Strapped on top of a drone's flat body plate, a battery of up to 2 kg must neither slide nor chafe, and this part lies between the two. Take as datum the point on the centreline midway between the front and rear motors, with y toward the tail: the strap slots' inner edges run 25 mm either side of the centreline, centred at y = -67.5, -2.5 and 62.5, the battery lead passes a 25 x 13.5 mm opening at y = 81.3, other weight-saving windows lie between y = -120 and 48, a V-shaped slot with a 3.2 mm hole between its legs takes up y = 50.9 to 66.3 and 12.3 mm either side of the centreline, the balance lead's slot begins at y = 96, and screw heads 1.65 mm high stand on the plate outside the slots. It presses on the plate with 20 N at rest, works outdoors in dry weather, and 300 are wanted each year.

Grip without hardness suggests silicone. A 2 mm sheet is thicker than the 1.65 mm screw heads, so a wide pack rests on the pad and not on them.

The pad is 45 mm wide, which leaves 2.5 mm to the strap slots on each side, and 196 mm long. It repeats the plate's windows with a 1.5 mm margin all round, so a pad stuck on slightly out of place still leaves the battery lead's way free and no soft edge hangs into a window. Two places have less: the triangular opening leaves 1 mm behind the V-shaped slot, and the pad's tail end stops 0.5 mm short of the balance lead's slot. Line the pad up by that end when sticking it on.

Laser cutting from adhesive-backed sheet needs no tool, which suits 300 a year. The backing also holds the pad while the battery is changed.

The model, in build123d:

```python
"""Battery pad."""

import functools
from build123d import *

PAD_T = 2
INSIDE_R = 1.2  # least corner radius of a window in the plates
CENTRE_WINDOWS = [
    [(0, -119.5, 0), (16, -119.5, 3.5), (0, -79.5, INSIDE_R)],
    [(0, -54.5, INSIDE_R), (8.5, -34.7, INSIDE_R), (0, -25, INSIDE_R)]]
SIDE_WINDOWS = [
    [(15.5, -93), (15.5, -42), (5.7, -67.5)],
    [(15.5, -12.5), (15.5, 7.5), (6.7, -2.5)],
    [(6.3, 19), (15.5, 30), (15.5, 48), (6.3, 37)]]
LEAD_WINDOW_Y, LEAD_WINDOW, LEAD_WINDOW_R = 81.3, (25, 13.5), 5.5
PAD_OUTLINE = [(0, -100.5, 0), (22.5, -100.5, 9), (22.5, 95.5, 9), (0, 95.5, 0)]
PAD_MARGIN = 1.5  # round each window of the plate
PAD_VEE_WINDOW = [(0, 45.5, 2), (16, 67.3, 2), (0, 67.3, 0)]


def rounded(corners):
    """A polygon whose corners are (x, y, radius)."""
    with BuildSketch() as sketch:
        with BuildLine():
            FilletPolyline(*[c[:2] for c in corners], radius=[c[2] for c in corners], close=True)
        make_face()
    face = sketch.face()
    return face if face.normal_at().Z > 0 else -face


def symmetric(half, flip=(-1, 1)):
    """The whole outline from one half, whose first and last corner lie on the line of symmetry."""
    other = [(x * flip[0], y * flip[1], r) for x, y, r in half[-2:0:-1]]
    ends = [[corner] if corner[2] else [] for corner in (half[0], half[-1])]
    return rounded(ends[0] + half[1:-1] + ends[1] + other)


def left_and_right(corners):
    return [rounded([(side * x, y, r) for x, y, r in corners]) for side in (1, -1)]


def battery_windows():
    """The top plate's windows under the battery, which the pad repeats."""
    with BuildSketch() as sketch:
        add([symmetric(half) for half in CENTRE_WINDOWS])
        for window in SIDE_WINDOWS:
            add(left_and_right([(x, y, INSIDE_R) for x, y in window]))
        with Locations((0, LEAD_WINDOW_Y)):
            RectangleRounded(*LEAD_WINDOW, LEAD_WINDOW_R)
    return sketch.sketch


@functools.cache
def make_battery_pad():
    with BuildSketch() as windows:
        add(battery_windows())
        offset(amount=PAD_MARGIN)
    with BuildPart() as pad:
        with BuildSketch():
            add(symmetric(PAD_OUTLINE))
            add(windows.sketch, mode=Mode.SUBTRACT)
            add(symmetric(PAD_VEE_WINDOW), mode=Mode.SUBTRACT)
        extrude(amount=PAD_T)
    return pad.part


result = make_battery_pad()
```
